Between two plates 48 mm apart, a mobile robot has a waist that needs a cover. Two equal halves, one turned by 180°, meet on the centre line. That is 100 a year.

Datum: robot centre on the lower plate, x lengthwise. Four 20 mm square posts stand at (±273.5, ±170). Their faces that look along x, away from the centre, have an M4 thread 16 mm up. The cover must stay within 260 mm of the centre line.

The difficulty is the view. A lidar stands outside each end at (±318, 0) and scans level, 31 mm above the plate. It must see 270°, all but the quarter that looks back along the robot. Its beams therefore have to cross the waist's corners. The cover carries no load beyond a careless shoe, and it is in plain sight.

A U-shaped sheet covers one flank and half of each end with two bends. I use 2.5 mm 5052-H32, laser-cut, bent, countersunk and powder coated. It is 572 mm long over the ends, so it lies flat on the posts, and 0.3 mm short of each plate and of the centre line.

The lidar's limiting beam leaves at 45°. It crosses the end face 318 − 286 = 32 mm from the centre line, and the flank, 194 mm out, at x = 124. So a slot runs round each corner, from 22 mm on the end to x = 114 on the flank: 10 mm past the beam both ways. It is 10 mm high, centred on the scan.

Full-height metal remains at the middle of the flank and at each end's edge, so the strips above and below the slot are tied to each other at both ends. But each end's edge is itself free, and hangs 160 mm past its post. The two strips there are 37.4 mm wide together: 37.4 × 2.5² / 6 = 39 mm³, which yields at 7.5 N m. A shoe beside the lidar, 70 mm from the centre line, has a lever of 90 mm and bends the end for good at 84 N. That is too weak, so I ask the designer of the posts and plates for one more such post at each end, at (±273.5, 0), to back both edges. It stands in the quarter that the lidar doesn't need. The flank is hardly better, for it spans 570 mm with nothing behind it. Its full height gives 47.4 × 2.5² / 6 = 49 mm³, or 9.5 N m, so a shoe in the middle bends it for good at 4 × 9.5 / 0.57 = 67 N if the corners turn freely, and at 8 × 7.5 / 0.57 = 105 N if they are stiff. So I also ask for two more posts behind each flank, at (±104, ±181.5), behind the full-height metal and clear of the limiting beam. The weakest span left, 172 mm of slotted flank, then holds 4 × 7.5 / 0.172 = 174 N. All six can be the same piece as the four at the corners, with the M4 thread unused, and each needs a countersunk M5 hole in both plates. The cover lies flat on them and needs no more holes. Until they stand, it is as weak as the 84 N and 67 N above. The screws sit in the wider lower strip. They are M4 to DIN 965, whose heads are only 2.2 mm high and so fit the sheet. Their countersinks are 8.6 mm wide, which sets the heads 0.1 mm below the surface. At 7.5 mm these heads would stand 0.45 mm proud, and those of ISO 7046 up to 0.95 mm. The corner posts themselves still shade narrow strips of the view.

CAD program (FreeCAD, mm):

```python
"""Waist half."""

import FreeCAD as App
import Part
from FreeCAD import Vector

CLEAR = {2.5: 2.9, 3: 3.4, 4: 4.5, 5: 5.5, 6: 6.6}
PANEL_HEAD = 8.6  # countersink that sets a DIN 965 M4 head 0.1 below the surface
SKIN = 2.5
SEAM = 0.3
WAIST_H = 48
WAIST_L, WAIST_W, WAIST_R = 572, 388, 12
WAIST_POST_Y = 170
WAIST_SCREW_Z = 16
SCAN_X, SCAN_Y, SCAN_Z, SCAN_H = 114, 22, 31, 10  # a slot round each corner of the waist opens the cover to all 270 degrees of each lidar; each of the two near posts still shades about 8 degrees


def rounded_block(inset, radius, over=0):
    """A block inset from the outside of the waist, with its two upright edges at -y rounded."""
    x, y = WAIST_L / 2 - inset, WAIST_W / 2 - inset
    block = Part.makeBox(2 * x, y - SEAM + over, WAIST_H - 2 * SEAM + 2 * over, Vector(-x, -y, SEAM - over))
    corners = [e for e in block.Edges if abs(e.CenterOfMass.x) > x - 0.01 and e.CenterOfMass.y < -y + 0.01]
    return block.makeFillet(radius, corners)


def panel_hole(place, direction):
    """A countersunk hole, drilled from its place on the surface along the direction."""
    r, sink, over = CLEAR[4] / 2, PANEL_HEAD / 2, 1
    cone = Part.makeCone(sink + over, r, sink - r + over, place - direction * over, direction)
    return cone.fuse(Part.makeCylinder(r, SKIN + over, place, direction))


half = rounded_block(0, WAIST_R).cut(rounded_block(SKIN, WAIST_R - SKIN, over=1))

for side in (-1, 1):
    corner = Vector(SCAN_X if side > 0 else -SCAN_X - WAIST_L, -SCAN_Y - WAIST_W, SCAN_Z - SCAN_H / 2)
    half = half.cut(Part.makeBox(WAIST_L, WAIST_W, SCAN_H, corner))
    half = half.cut(panel_hole(Vector(side * WAIST_L / 2, -WAIST_POST_Y, WAIST_SCREW_Z), Vector(-side, 0, 0)))

result = half.removeSplitter()
Part.show(result)
```
